A hand-operated lock holds each folding arm of a drone open by pulling on a stud, and this pin anchors the stud to the frame. It sits in an 8 mm bore through an aluminium lug 50 mm high. At mid-height the lug has a slot 8 mm wide, where the stud meets the pin at right angles. The stud has a 6 mm hexagon body and ends in an M4 male thread 6 mm long; its shoulder should seat 3.4 mm from the pin's axis. The pull is 900 N whenever the arm is locked. The pin turns in the lug by up to 79° as the stud swings aside for folding. Spray, fertiliser and wash water reach it. Volume is 4,000 a year.

A pin that turns in aluminium and gets wet should be stainless. I take 303 because it machines freely, and 5/16 inch bar because its 7.94 mm runs in the 8 mm bore without turning the outside. The lathe only cuts it to 50 mm and breaks the ends by 0.5 mm.

At mid-length two flats, 8 mm long and 6.8 mm apart, give the stud's shoulder a square seat. An M4 thread goes right through between them and takes all 6 mm of the stud's thread. Screwed home with high-strength thread lock, the stud also keeps the pin from sliding out of the lug. Dry, it could work loose in flight and slacken the lock.

The 900 N splits to both sides of the slot: 450 N on 46 mm² is 10 MPa in shear. Bending over the 8 mm slot is at most 900 x 8 / 4 = 1.8 N m. The tapped hole leaves a section modulus of about 14 mm³ there, so the stress is about 130 MPa; annealed 303 yields at about 240 MPa.

The model, in FreeCAD:

```python
"""Long pin."""

import FreeCAD as App
import Part
from FreeCAD import Vector

X = Vector(1, 0, 0)
Z = Vector(0, 0, 1)


def spin(profile):
    """Revolves (radius, z) about Z."""
    points = [Vector(r, 0, z) for r, z in profile]
    face = Part.Face(Part.makePolygon(points + points[:1]))
    return face.revolve(Vector(0, 0, 0), Z, 360)


def block(x0, x1, y0, y1, z0, z1):
    return Part.makeBox(x1 - x0, y1 - y0, z1 - z0, Vector(x0, y0, z0))


CORNER_H = 50
PIN_D = 8
LOCK_PIN_D = 7.94  # 5/16 inch bar
PIN_FLAT = 3.4
LONG_FLAT = 8
LONG_PIN_L = CORNER_H
LONG_PIN_HOLE = 4


def pin_profile(length):
    r, z = LOCK_PIN_D / 2, length / 2
    return [(0, z), (r - 0.5, z), (r, z - 0.5), (r, 0.5 - z), (r - 0.5, -z), (0, -z)]


length = LONG_PIN_L
flat = LONG_FLAT

part = spin(pin_profile(length))
for s in (1, -1):
    x0, x1 = sorted((s * PIN_FLAT, s * PIN_D))
    part = part.cut(block(x0, x1, -PIN_D, PIN_D, -flat / 2, flat / 2))
cross_hole = Part.makeCylinder(LONG_PIN_HOLE / 2, 2 * PIN_D, Vector(PIN_D, 0, 0), -X)
part = part.cut(cross_hole)

result = part.removeSplitter()
Part.show(result)
```
